- Reduces a servo motor's speed by about 5.9 to 1, in the first stage.
- Datum: underside of the wheel; mm.
- Motor pinion: steel, module 0.3, 9 teeth, shift 0.45, 9.3 centres, from -0.95 to 1.35; 18,200 rpm, 9.1 mN m at stall.
- The wheel sits on its own pinion: module 0.3, 11 teeth, shift 0.4, root 2.79, turned down to 3.6 across from 0 up to a shoulder at 1.0.
- Below: a fixed deck at -0.25, with a boss 5.5 across on the wheel's axis up to -0.05. Above: another wheel turns at 1.5.
- A 5.5 shaft stands 11.0 from the axis.
- Torque passed on: 0.05 N m.
- Grease, closed case. Yearly need: 50,000.

Height is scarce and the load is light, so this wheel can be thin. It has 53 teeth with a shift of -0.45, equal and opposite to the motor pinion's, so the centres stay at 9.3. Its outside is 16.23, which leaves 0.13 to the neighbouring shaft; a larger wheel would rub.

The tooth force is 0.05 N m / 7.95 mm = 6 N. On a 1.0 face that is about 50 MPa at the root, so C360 brass is ample and is cheap to turn and hob. The same 1.0 fills the pinion's seat to its shoulder and leaves 0.5 below the wheel above.

A plain press fit on so short a seat would rely on friction. The hole is therefore drilled to 3.0 and broached to the shape of the pinion's teeth, 0.03 tight, so the teeth lock the two together.

CAD program (FreeCAD, mm):

```python
"""First wheel."""

import math
import FreeCAD as App
import Part
from FreeCAD import Vector


class Gear:
    def __init__(self, module, teeth, shift, thinned, topped=0.0):
        self.module = module
        self.teeth = teeth
        self.shift = shift
        self.thinned = thinned  # taken off the tooth's thickness, for backlash
        self.topped = topped  # taken off the outside diameter, to keep a land on the tips or room round them

    @property
    def tip_d(self):
        return self.module * (self.teeth + 2 + 2 * self.shift) - self.topped

    @property
    def root_d(self):
        return self.module * (self.teeth - 2.5 + 2 * self.shift)


FIRST_WHEEL = Gear(0.3, 53, -0.45, 0.02)
FIRST_PINION = Gear(0.3, 11, 0.4, 0.02)
PRESSURE_ANGLE = 20
FIRST_B = 1.0
PRESS = 0.03
FIRST_SPIGOT_D = 3.6
FIRST_HOLE_D = 3.0


def tooth_outline(gear, tighter=0.0):
    """Involute teeth, one of them centred on +x."""
    pressure = math.radians(PRESSURE_ANGLE)
    base_r = gear.module * gear.teeth / 2 * math.cos(pressure)
    root_r, tip_r = gear.root_d / 2, gear.tip_d / 2
    thickness = gear.module * (math.pi / 2 + 2 * gear.shift * math.tan(pressure)) - gear.thinned - tighter
    involute = lambda angle: math.tan(angle) - angle
    half = lambda r: thickness / (gear.module * gear.teeth) + involute(pressure) - involute(math.acos(min(base_r / r, 1)))
    polar = lambda r, angle: Vector(r * math.cos(angle), r * math.sin(angle), 0)
    foot_r, pitch = root_r + gear.module / 4, 2 * math.pi / gear.teeth
    start_r = max(base_r, foot_r)
    flank = (start_r, (start_r + tip_r) / 2, tip_r)
    sides = []
    for side in (-1, 1):
        edges = [Part.Arc(*(polar(r, side * half(r)) for r in flank)).toShape()]
        if start_r > foot_r:
            edges.append(Part.LineSegment(*(polar(r, side * half(r)) for r in (foot_r, start_r))).toShape())
        sides.append(edges)
    tip = Part.Arc(*(polar(tip_r, k * half(tip_r)) for k in (-1, 0, 1))).toShape()
    root = Part.Arc(polar(foot_r, half(foot_r)), polar(root_r, pitch / 2), polar(foot_r, pitch - half(foot_r))).toShape()
    # from foot to tip, back to the foot and on to the next tooth
    tooth = sides[0][::-1] + [tip] + sides[1] + [root]
    outline = [edge.rotated(Vector(0, 0, 0), Vector(0, 0, 1), 360 * k / gear.teeth) for k in range(gear.teeth) for edge in tooth]
    return Part.Face(Part.Wire(outline))


def serrated_hole(pinion, spigot_d, hole_d, depth):
    """A drilled hole, broached to grip the topped teeth of a pinion on their tips and flanks."""
    # the cylinder's seam is turned into a gap between teeth
    spigot = Part.makeCylinder((spigot_d - PRESS) / 2, depth).rotated(Vector(0, 0, 0), Vector(0, 0, 1), 180 / pinion.teeth)
    teeth = tooth_outline(pinion, PRESS).extrude(Vector(0, 0, depth))
    return spigot.common(teeth).fuse(Part.makeCylinder(hole_d / 2, depth)).removeSplitter()


wheel = FIRST_WHEEL
width = FIRST_B
hole = serrated_hole(FIRST_PINION, FIRST_SPIGOT_D, FIRST_HOLE_D, width)

gear = tooth_outline(wheel).extrude(Vector(0, 0, width))
gear = gear.cut(hole)

result = gear
Part.show(result)
```
